The spark wheel of a pocket lighter runs in a small brass bracket. Its axle also has to tie that bracket to the case.

Measured along the axle from the bracket's upper outer face:
- Bracket cheeks: 0 to 1.0 and 7.4 to 8.4, each with a 2.45 mm hole.
- Wheel: hardened steel, bore 2.6 mm, between the cheeks.
- The case wall bears on the upper end at 0. An M1.6 × 0.35 screw comes through it and reaches 2.4 mm below that face.
- The axle must not turn while the screw is tightened, and must hold the wheel in the bracket before the case is fitted.
- Nothing may stand out beyond the lower cheek.
- Side load: less than 10 N from flint and drive together. The wheel turns a fifth of a turn at each lighting, 70,000 times, without oil.
- Petrol vapour and damp are present. 30,000 a year.

The load is small, so the thread and the grip in the bracket set the shape. The axle is cold-headed C10C steel, nickelled against damp.

It is a plain 2.4 mm pin, 8.4 mm long, flush with both cheeks. That gives the wheel 0.2 mm of play in its bore. The last 1.0 mm is knurled to 2.55 mm and pressed into the lower cheek's 2.45 mm hole. The knurl stops the pin turning under the screw and keeps the wheel in place on the bench.

The upper end is tapped M1.6, 4.0 mm deep, with a core hole 1.05 mm deeper, so the screw's 2.4 mm never bottoms. The thread leaves 0.4 mm of wall. Tightening the screw draws the axle's end, and the bracket with it, against the case.

CAD program (FreeCAD, mm):

```python
"""Wheel axle. Keeps the wheel in its bracket: knurled into the lower cheek, and tapped for the axle screw."""

import FreeCAD as App
import Part
from FreeCAD import Vector

CASE_T = 10.0
SHELL_T = 0.6
INSIDE = CASE_T / 2 - SHELL_T
SCREW_D = 1.6
SCREW_PITCH = 0.35
TAP_L = 4.0
AXLE_D = 2.4
KNURL = 0.15
DIMPLE = 0.2
BRACKET_T = 1.0
BRACKET_W = 2 * (INSIDE - DIMPLE)

bottom = Vector(0, 0, -BRACKET_W)
down = Vector(0, 0, -1)

knurled = Part.makeCylinder((AXLE_D + KNURL) / 2, BRACKET_T, bottom)
axle = Part.makeCylinder(AXLE_D / 2, BRACKET_W, bottom)

thread = Part.makeCylinder(SCREW_D / 2, TAP_L, Vector(0, 0, 0), down)
pilot = Part.makeCylinder(
    (SCREW_D - SCREW_PITCH) / 2, TAP_L + 3 * SCREW_PITCH, Vector(0, 0, 0), down
)

result = axle.fuse(knurled).cut(thread).cut(pilot).removeSplitter()
Part.show(result)
```
